This is the load hook of a 1.5 t hand hoist, turning in a closed yoke. Datum: the yoke's underside, on the swivel axis. The yoke's 16.6 mm bore is 10 mm long and opens into a pocket 26 mm across and 10.5 mm high; the flat of the ledge starts at 18.4 mm diameter, and the bore's mouth has a 1.5 mm chamfer. Allow about 1 mm of end play.

A latch turns on an M5 screw, 17.5 mm toward the tip and 11.5 mm below datum. Its spring leaves 5.8 mm between two coils there. Shut, the latch's end rests inside the tip, 31 mm out and 57.5 mm down. It opens 49° inward onto the hook's back, with its sides 25 mm apart.

Working load is 14.7 kN; 22.1 kN must leave no set. Overload should open it measurably, not snap it. Fittings 28 mm thick must pass the open latch, and slings bundled to 38 mm across must seat. Outdoors, 20,000 a year.

The back decides this part. With a 42 mm bowl centred under the shank, the load passes 35.6 mm from the centroid of a section 32 mm deep and 24 mm thick: 0.79 kNm at proof, a little over 500 MPa on the inner face. The section is therefore widest toward the bowl, and the steel is 42CrMo4 at 36 HRC, which yields near 900 MPa and still stretches before it breaks.

It is drop forged flat, parted in its own plane, so the latch boss and the gauge dots on both sides come out of the dies. The dots are 51 mm apart, for a caliper.

The neck is turned to 16 mm, with a 25 × 9 mm head that overlaps the bore by 4.2 mm all round. Radii of 1.2 mm ease both ends of the neck. The boss is 5 mm thick, to stay clear of the coils, and drilled 5.1 mm. The prong leans outward, which leaves 31.6 mm past the open latch.

The model, in build123d:

```python
"""Hook."""

from functools import cache
from math import cos, radians, tan
from build123d import *

DRAFT = 5
LEDGE = 10
SHANK_D, END_PLAY = 22, 1
NECK_D, NECK_FILLET = 16, 1.2  # the ledge's chamfer clears this radius
HEAD_D, HEAD_H, HEAD_CHAMFER = 25, 9, 0.3
BOWL_D, BOWL_Y, TIP_L = 42, -71.5, 5
BACK = [((10.5, -12.5), (-11, -11), 21.5), ((7.5, -25), (-13.5, -19.5), 21.5),
        ((1, -37.5), (-20.5, -26), 22.5), ((-9, -50), (-32, -33), 23.5)]
PRONG = [((23, -71.5), (44.5, -77.5), 18.5), ((27.5, -62), (46, -67), 15.5),
         ((34.5, -53), (48.5, -57.5), 12), ((42.5, -46), (52, -50), 9)]
BOWL = [(150, 31, 24), (180, 32, 24), (210, 33, 24), (240, 33, 24), (270, 31.5, 23.5), (300, 28.5, 22.5), (330, 25.5, 21)]
BAND = 0.22  # width of the flat that trimming leaves round the outside, as a part of the thickness
PIVOT, PIVOT_HOLE = Vector(17.5, -11.5), 5.1
BOSS_R, BOSS_T, BOSS_EDGE = 5, 5, 1.5  # as forged, the boss leaves the wound-up coils free between the latch's ears
BOSS_ARC, BOSS_FLANKS = (-62, 78), (18, 13)  # the flanks run into the shank
DOT_D, DOTS = 4.6, [((0.5, -22), 13), ((39.5, -55.5), 7.5)]  # gauge dots: place, height


def polar(radius, angle):
    return Vector(radius, 0).rotate(Axis.Z, angle)


def section(inner, outer, thick):
    """A rounded trapezium, wide toward the load. It is round where it is as deep as it is thick."""
    depth, w = (outer - inner).length, thick / 2
    crown, band, lean = w * thick / depth, BAND * w, tan(radians(DRAFT + 1))
    taper, flatness = min(6 * (depth / thick - 1), 1), (depth / thick) ** 2
    shoulder = depth - (0.15 + 0.4 * taper) * w
    with BuildLine() as line:
        Bezier((0, 0), (0.6 * w * lean, 0.6 * w), (0.45 * crown, w), (crown, w))
        Bezier((crown, w), (crown + w / 2, w), (shoulder, 0.7 * w), (depth - band * lean, band), weights=[1, flatness, flatness, 1])
        Line((depth - band * lean, band), (depth, 0))
        mirror(about=Plane.XZ)
    return Plane(inner, x_dir=outer - inner, z_dir=(outer - inner).cross(Vector(0, 0, 1))) * line.wire()


def hook_sections():
    """Shank, back, bowl and prong, closed by a round tip."""
    centre = Vector(0, BOWL_Y)
    rows = [((SHANK_D / 2, -END_PLAY), (-SHANK_D / 2, -END_PLAY), SHANK_D), *BACK,
            *[(centre + polar(BOWL_D / 2, a), centre + polar(BOWL_D / 2 + depth, a), t) for a, depth, t in BOWL], *PRONG]
    rows = [(Vector(inner), Vector(outer), t) for inner, outer, t in rows]
    (a0, b0, _), (a, b, t) = rows[-2:]
    ahead = (a + b - a0 - b0).normalized()
    for rise, size in ((0.5, 0.8), (0.85, 0.52), (1, 0.2)):
        middle = (a + b) / 2 + ahead * TIP_L * rise
        rows.append((middle + (a - b) * size / 2, middle + (b - a) * size / 2, t * size))
    return [section(*row) for row in rows]


def latch_boss():
    with BuildPart() as boss:
        with BuildSketch():
            with BuildLine():
                nose = CenterArc(PIVOT, BOSS_R, BOSS_ARC[0], BOSS_ARC[1] - BOSS_ARC[0])
                Polyline(nose @ 1, nose @ 1 + (nose % 1) * BOSS_FLANKS[1], nose @ 0 - (nose % 0) * BOSS_FLANKS[0], nose @ 0)
            make_face()
        extrude(amount=BOSS_T / 2, dir=(0, 0, 1), taper=DRAFT)
        fillet(boss.edges().group_by(Axis.Z)[-1].sort_by(Axis.X)[1:], BOSS_EDGE)
        mirror(about=Plane.XY)
    return boss.part


def gauge_dot(high):
    r = DOT_D / 2
    with BuildPart() as dot:
        with BuildSketch(Plane.XZ):
            with BuildLine():
                crown = CenterArc((0, high - r), r, DRAFT, 90 - DRAFT)
                foot = (r / cos(radians(DRAFT)) + (high - r) * tan(radians(DRAFT)), 0)
                Polyline(crown @ 1, (0, 0), foot, crown @ 0)
            make_face()
        revolve(axis=Axis.Z)
        mirror(about=Plane.XY)
    return dot.part


@cache
def hook_body():
    """All of the hook that stays as forged."""
    with BuildPart() as body:
        curve, boss = Solid.make_loft(hook_sections()), latch_boss()
        add([curve, boss])
        fillet(new_edges(curve, boss, combined=body.part), BOSS_EDGE)
        for place, high in DOTS:
            with Locations(place):
                add(gauge_dot(high))
    return body.part


foot, neck, head = SHANK_D / 2 - 1, NECK_D / 2, HEAD_D / 2
with BuildPart() as hook:
    add(hook_body())
    with BuildSketch() as shank:
        Polygon((0, -2 * END_PLAY), (foot, -2 * END_PLAY), (foot, -END_PLAY), (neck, -END_PLAY),
                (neck, LEDGE), (head, LEDGE), (head, LEDGE + HEAD_H), (0, LEDGE + HEAD_H), align=None)
        fillet(shank.vertices().group_by(Axis.X)[1], NECK_FILLET)
        chamfer(shank.vertices().group_by(Axis.X)[-1], HEAD_CHAMFER)
    revolve(axis=Axis.Y)
    with Locations(PIVOT):
        Hole(PIVOT_HOLE / 2)

result = hook.part
```
